This is the lower jaw of a desk clamp, 60,000 a year, used indoors. It bears on the flat front face of a steel upright 48 mm wide and is held there by two M5 screws that come through the upright from behind, 27.5 mm apart on the centre line. An upright M8 clamp screw, 33 mm ahead of that face, works in the jaw and presses a disc up against the desk; the jaw takes the reaction, up to 1900 N downward. Disc and soft cap are 9.2 mm high, the cap 53 mm across with its rim 1.5 mm above the disc's underside, and they must still fit under an 80 mm desk, whose underside then lies 12 mm above the lower M5 screw.

An angle bent from 5 mm strip does the whole job: one leg on the upright, one to carry the clamp screw. The force bends the upright leg with 1900 N x 30.5 mm = 58 N m. At a tapped hole the section is 29 x 5 mm, which gives 58 000 / 121 = 480 MPa. Mild steel would yield, so I use C45, tempered to about 870 MPa after forming and then zinc-plated.

The M5 threads are cut straight into the 5 mm wall, six pitches deep. For the M8 thread 5 mm is only four pitches, so the die draws a collar 1.5 mm below the sheet, which makes it 6.5 mm, or just over five.

The lower leg's top face lies 10 mm below the lower screw. The 80 mm desk needs it no higher than 2.8 mm above that screw, so there is 12.8 mm to spare, or about 11 mm once the cap's rim meets the bend. The leg narrows from 34 to 26 mm toward its tip, with rounded corners where knees may touch it. The bend's inside radius is 7.5 mm.

The part in OpenSCAD (millimetres):

```openscad
// Jaw. The origin lies on the centre line, 25 mm ahead of the upright's front face and 94 mm above the lower M5 screw; z points up.

$fn = 96;

JAW_T = 5;
JAW_R = 7.5;
UPRIGHT_X = -25;
UPRIGHT_L = 107;
NOTCH_TOP = -39;
NOTCH_PITCH = 27.5;
JAW_SCREW_D = 5;
NOTCHES = [for (i = [0:2]) NOTCH_TOP - i * NOTCH_PITCH];
JAW_W = 34;
JAW_TIP_W = 26;
JAW_TOP = -58;
JAW_Z = -104;
JAW_END = 20;
COLLAR_H = 1.5;  // lengthens the thread under the jaw
SCREW_X = 8;
SCREW_D = 8;

JAW_FACE = UPRIGHT_X + JAW_T;
JAW_PLAN = [
    [JAW_FACE + JAW_R + 4, -JAW_W / 2],
    [JAW_END, -JAW_TIP_W / 2],
    [JAW_END, JAW_TIP_W / 2],
    [JAW_FACE + JAW_R + 4, JAW_W / 2],
    [UPRIGHT_X - 1, JAW_W / 2],
    [UPRIGHT_X - 1, -JAW_W / 2],
];
JAW_PLAN_R = [10, 4, 4, 10, 0, 0];  // corner radii of JAW_PLAN
JAW_CORNER = 4;

eps = 0.01;

// Points of the arc that rounds the convex corner p between a and b, counterclockwise.
function corner(a, p, b, r, steps = 24) =
    r == 0 ? [p] :
    let (
        u = (a - p) / norm(a - p),
        v = (b - p) / norm(b - p),
        half = acos(u * v) / 2,
        inward = (u + v) / norm(u + v),
        c = p + inward * r / sin(half),
        mid = atan2(-inward[1], -inward[0]),
        sweep = 180 - 2 * half
    )
    [for (i = [0:steps])
        let (t = mid + sweep * (i / steps - 0.5))
        c + r * [cos(t), sin(t)]];

module plan() {
    n = len(JAW_PLAN);
    translate([0, 0, -2 * UPRIGHT_L])
        linear_extrude(2 * UPRIGHT_L)
            polygon([
                for (i = [0:n - 1])
                    each corner(JAW_PLAN[(i + n - 1) % n], JAW_PLAN[i],
                                JAW_PLAN[(i + 1) % n], JAW_PLAN_R[i])
            ]);
}

// Area above and ahead of the bend, with radius r about the bend's centre.
module bend(r, over = 0) {
    x = JAW_FACE + JAW_R;
    z = JAW_Z + JAW_R;
    hull() {
        translate([x, z]) circle(r);
        polygon([
            [x - r, JAW_TOP + over],
            [JAW_END + 1 + over, JAW_TOP + over],
            [JAW_END + 1 + over, z - r],
        ]);
    }
}

module side() {
    rotate([90, 0, 0])
        linear_extrude(JAW_W, center = true)
            difference() {
                bend(JAW_R + JAW_T);
                bend(JAW_R, over = 1);
            }
}

// Front outline with the rounded top corners.
module front() {
    translate([UPRIGHT_X - 1, 0, 0])
        rotate([90, 0, 90])
            linear_extrude(JAW_END - UPRIGHT_X + 2)
                hull() {
                    for (s = [-1, 1])
                        translate([s * (JAW_W / 2 - JAW_CORNER), JAW_TOP - JAW_CORNER])
                            circle(JAW_CORNER);
                    translate([-JAW_W / 2, -2 * UPRIGHT_L])
                        square([JAW_W, 1]);
                }
}

module jaw() {
    difference() {
        union() {
            intersection() {
                side();
                front();
                plan();
            }
            translate([SCREW_X, 0, JAW_Z - JAW_T - COLLAR_H])
                cylinder(h = JAW_T + COLLAR_H, d = SCREW_D + JAW_T);
        }

        translate([SCREW_X, 0, JAW_Z - JAW_T - COLLAR_H - eps])
            cylinder(h = JAW_T + COLLAR_H + 2 * eps, d = SCREW_D);

        for (i = [1:len(NOTCHES) - 1])
            translate([UPRIGHT_X - eps, 0, NOTCHES[i]])
                rotate([0, 90, 0])
                    cylinder(h = JAW_T + 1 + eps, d = JAW_SCREW_D);
    }
}

jaw();
```
